When the robot drifts, rollers on upright axes must meet the duct's side wall before anything rigid does. Design the roller.

Heights are from the face that it is mounted on:
- 0 to 4.5 mm: a 14 mm collar
- 4.5 to 10 mm: a spacer of 8.8 mm diameter
- 10 to 15 mm: ball bearing 6 × 15 × 5, its inner ring held from above by a screw head 10.5 mm across

The mounting plates reach up to 10 mm from the axis on the wall's side. A motor housing 50 mm across stands 55 mm away, axis to axis.

The load is 200 N from the side. Sheet joints in the wall stand up to 5 mm proud, and the roller should climb them without marking the duct. It runs dry and dusty. 400 a year.

Wall joints set the diameter. A 42 mm roller meets a 5 mm edge at 40 degrees to the wall, where a 24 mm one would meet it at 54 and tend to catch. At 21 mm radius it stands 11 mm proud of the mounting plates and still clears the motor housing by 9.

Nylon runs dry and is softer than duct sheet. At 400 a year it is turned. The rim's corners are rounded to 2 mm, and both faces are bevelled.

The roller is 10 mm thick and sits from 5 to 15 mm up. The bearing is pressed flush into its top with 0.09 mm of interference, on a shoulder left by a 12 mm bore. That shoulder stops the roller from rising. If the press fit ever lets go, the roller drops only 0.5 mm onto the 14 mm collar, which its 12 mm bore can't pass.

CAD program (CadQuery, mm):

```python
"""Guide roller. z = 0 is its underside, 5 mm above the face that it is mounted on."""

import cadquery as cq

BEARINGS = {"6001": (12, 28, 8), "6903": (17, 30, 7), "6801": (12, 21, 5), "688": (8, 16, 5), "696": (6, 15, 5), "3901": (12, 24, 10)}
nylon_grip = 0.09
roller_d = 42
roller_t = 10
roller_bevel = (7, 1.5)
roller_edge = 2

(_, seat, width), r, (run, drop) = BEARINGS["696"], roller_d / 2, roller_bevel
section = (
    cq.Sketch()
    .polygon([(0, 0), (r - run, 0), (r, drop), (r, roller_t - drop), (r - run, roller_t), (0, roller_t), (0, 0)])
    .vertices(">X")
    .fillet(roller_edge)
)
roller = (
    cq.Workplane("XZ")
    .placeSketch(section)
    .revolve(360, (0, 0, 0), (0, 1, 0))
    .faces(">Z")
    .workplane(origin=(0, 0, roller_t))
    .cboreHole(seat - 3, seat - nylon_grip, width)
    .faces(">Z")
    .edges(cq.selectors.RadiusNthSelector(0))
    .chamfer(0.3)
)

result = roller
```
